Twelve of these carry the force of a press's air cushion, up to 400 kN in all, into the blank holder of a draw die, ten times a minute for 500,000 panels. Above, each meets a milled face on the holder's underside with an M16 tapped hole 34 mm deep; below, a 50 mm pin of the press pushes up through the bolster, and between the two lies a 60 mm hole in the die's shoe. When the holder is down, its underside is 215 mm above the bolster and must land on its own stop blocks, so nothing may touch the bolster then; it lifts 60 mm from there, drawing oil runs down from the blanks, and we need 120 pins a year.

The pin has to pass on its share of the cushion's force, yet hang free when the holder is down. At 210 mm long it ends 5 mm above the bolster, so the stop blocks take the landing. A 50 mm shank matches the press's pin and leaves 5 mm all round in the shoe's hole.

An equal share is 400 / 12 = 33.3 kN. At the weakest section, through the cross hole, that gives 33,300 / 1,467 mm² = 23 MPa. The shoulder carries this thrust; the M16 stud only holds up the pin's 3 kg. A relief 4 mm wide behind the thread lets the shoulder seat.

It is turned from bright C45 bar. The foot is hardened, because the press's pin strikes it. The pins are ground to length in sets, since a longer one would take more than its share. The round shank has no flats for a spanner, so a 10 mm cross hole takes a tommy bar.

The model, in FreeCAD:

```python
"""Cushion pin, drawn upside down: the shoulder lies on z = 0, the stud points down and the foot is at the top."""

import FreeCAD as App
import Part
from FreeCAD import Vector

CUSHION_D = 50
CUSHION_L = 210
STUD_D = 16
STUD_L = 30
TOMMY_D = 10
TOMMY_AT = 40
RELIEF_D, RELIEF_W = 13, 4


def turned(profile):
    """A round piece from its half section, (radius, z)."""
    points = [Vector(r, 0, z) for r, z in profile]
    face = Part.Face(Part.makePolygon(points + points[:1]))
    return face.revolve(Vector(0, 0, 0), Vector(0, 0, 1), 360)


def step(d, z0, z1, c0=0, c1=0):
    """One diameter of a half section, with a chamfer at either end."""
    points = [(d / 2 - c0, z0), (d / 2, z0 + c0), (d / 2, z1 - c1), (d / 2 - c1, z1)]
    return list(dict.fromkeys(points))


CUSHION_PIN = step(STUD_D, -STUD_L, -RELIEF_W, 1.5) + step(RELIEF_D, -RELIEF_W, 0) + step(CUSHION_D, 0, CUSHION_L, 1, 2)

pin = turned([(0, -STUD_L), *CUSHION_PIN, (0, CUSHION_L)])

# for a tommy bar
tommy_hole = Part.makeCylinder(TOMMY_D / 2, CUSHION_D + 2, Vector(0, -CUSHION_D / 2 - 1, TOMMY_AT), Vector(0, 1, 0))

result = pin.cut(tommy_hole)
Part.show(result)
```
